At each foot of a circuit breaker's mechanism, one piece must join an M6 screw coming from the front to an M8 bolt coming from the rear, and must not turn while either is tightened. It sits in a moulded resin pocket that may follow its outline up to 16 mm across; measured from the pocket's mouth, the steel foot lies at 0, the M6 screw reaches 7.5 mm in, the bolt's tip comes forward to 24 mm, and the pocket's floor, with an 8.7 mm hole for the bolt, is at 36 mm. A short circuit can pull the foot forward with 3 kN, which has to pass on to the bolt; the place is dry and indoors, and 80,000 are needed a year.

The piece is a long nut with a thread in each end. I saw it from S355 hexagon bar, 13 mm across flats: the flats stop it turning in the pocket, and only the ends need machining. It is 36 mm long, so it bears on the pocket's floor while its front meets the foot.

- **Front:** M6, drilled 13 and tapped 10 mm, which leaves 2.5 mm of thread beyond the screw.
- **Rear:** M8, drilled 17 and tapped 14 mm, for 12 mm of bolt.

The holes are blind, with about 2.5 mm of solid steel between the drill points, so neither screw can run into the other.

The weakest section is round the M8 thread: 146 − 50 = 96 mm², or 31 MPa at 3 kN. Zinc plating is enough indoors.

The part in OpenSCAD (millimetres):

```openscad
// Tie nut. The M8 bolt draws its rear end against the pocket's floor, and a foot of the mechanism is screwed to its front end

$fn = 96;
eps = 0.01;

COARSE = [[4, 0.7], [5, 0.8], [6, 1], [8, 1.25], [10, 1.5]];  // pitches of the threads
TIE_NUT = [13, 36];  // across flats, long
TIE_THREADS = [[6, 13, 10], [8, 17, 14]];  // size, drilled and tapped depth at its front and rear

module regular(across_flats, sides) {
    circle(r = across_flats / 2 / cos(180 / sides), $fn = sides);
}

// A blind hole from z = 0 down, ending in the drill's point; under a thread of the tapped length it has the core's size.
module drilled_hole(diameter, deep, tapped) {
    core = (diameter - lookup(diameter, COARSE)) / 2;
    rotate_extrude()
        polygon([
            [0, eps], [diameter / 2, eps], [diameter / 2, -tapped], [core, -tapped],
            [core, -deep], [0, -deep - core / tan(59)]
        ]);
}

flats = TIE_NUT[0];
long = TIE_NUT[1];

difference() {
    linear_extrude(long) regular(flats, 6);

    // front
    mirror([0, 0, 1])
        drilled_hole(TIE_THREADS[0][0], TIE_THREADS[0][1], TIE_THREADS[0][2]);

    // rear
    translate([0, 0, long])
        drilled_hole(TIE_THREADS[1][0], TIE_THREADS[1][1], TIE_THREADS[1][2]);
}
```
